- Job: the fixed gear in the base of a paint robot. A pinion on the turning part climbs round it and so turns the whole arm.
- Pinion: 14 teeth, module 3, 20°, profile shift +0.3. Its axis runs 249 mm from the base axis. Its full teeth reach from 6.5 mm above the deck to beyond 36 mm.
- Seat: a flat, machined aluminium deck. The bearing's outer ring, 380 mm across, stands 37 mm above it and is true to the base axis.
- Above: a boss passes 58 mm over the deck.
- Load: 2,080 N m peak about the base axis, in both directions.
- Play: at most 0.1 mm in this mesh, because the arm reaches 2.5 m.
- Runs in grease under a lip seal. 300 a year.

The centre distance and the pinion fix 152 teeth: 2 × 249 / 3 − 14. The pinion is shifted by +0.3 to strengthen its roots, so this gear takes −0.3 and the distance stays standard.

The peak torque gives 2,080 / 0.228 = 9.1 kN at the teeth. Over 29.5 mm of shared width and module 3, with a form factor of about 2.2, that is 230 MPa at the root. I choose 16MnCr5, hobbed and case-hardened, because the same few teeth work in every stroke. The flanks are ground after hardening, and only 0.04 mm is taken off the teeth for play.

The bore is ground to 380.05 mm, so the bearing ring itself centres the gear. Twelve M10 screws on a 412 mm circle hold it down. At 25 kN each and a friction of 0.12 they resist 7.4 kN m. Their heads end inside the tooth roots and well under the boss. At 36 mm the ring stays just below the bearing's top.

The model, in CadQuery:

```python
"""Waist gear."""

import math
import cadquery as cq

EDGE = 0.5  # lead-in on turned edges and bored seats
CLEARANCE = {3: 3.4, 4: 4.5, 5: 5.5, 6: 6.6, 8: 9, 10: 11, 12: 13.5, 16: 17.5}
WAIST_BACKLASH = 0.04  # off the gear's teeth; the flanks of the waist's last stage are ground after hardening, and here the hob cuts them to size
SLEW_OD = 380
MODULE, TEETH, SHIFT, WIDTH = 3, 152, -0.3, 36
WAIST_GEAR_CIRCLE = 412
PRESSURE_ANGLE = math.radians(20)


def polar(radius, angle):
    return radius * math.cos(math.radians(angle)), radius * math.sin(math.radians(angle))


def involute(angle):
    return math.degrees(math.tan(angle) - angle)


tip_diameter = MODULE * (TEETH + 2 + 2 * SHIFT)
pitch_r = MODULE * TEETH / 2
base = pitch_r * math.cos(PRESSURE_ANGLE)
root = pitch_r - MODULE * (1.25 - SHIFT)
tip = tip_diameter / 2 + 0.1
thick = MODULE * (math.pi / 2 + 2 * SHIFT * math.tan(PRESSURE_ANGLE)) - WAIST_BACKLASH


def half(r):
    """Half the angle that a tooth spans at radius r."""
    return math.degrees(thick / 2 / pitch_r) + involute(PRESSURE_ANGLE) - involute(math.acos(base / r))


def toothed_prism():
    """20 degree involute teeth, one of them on +x."""
    middle = (root + tip) / 2
    profile = cq.Workplane("XY").moveTo(*polar(root, -half(root)))
    for k in range(TEETH):
        here, following = 360 * k / TEETH, 360 * (k + 1) / TEETH
        profile = (
            profile.threePointArc(polar(middle, here - half(middle)), polar(tip, here - half(tip)))
            .lineTo(*polar(tip, here + half(tip)))
            .threePointArc(polar(middle, here + half(middle)), polar(root, here + half(root)))
            .lineTo(*polar(root, following - half(root)))
        )
    return profile.close().extrude(WIDTH)


blank = (
    cq.Workplane("XY")
    .circle(tip_diameter / 2)
    .circle((SLEW_OD + 0.05) / 2)
    .extrude(WIDTH)
    .faces("|Z")
    .edges()
    .chamfer(EDGE)
)

screw_holes = (
    cq.Workplane("XY", origin=(0, 0, -1))
    .polarArray(WAIST_GEAR_CIRCLE / 2, 15, 360, 12)
    .circle(CLEARANCE[10] / 2)
    .extrude(WIDTH + 2)
)

result = blank.cut(screw_holes).intersect(toothed_prism())
```
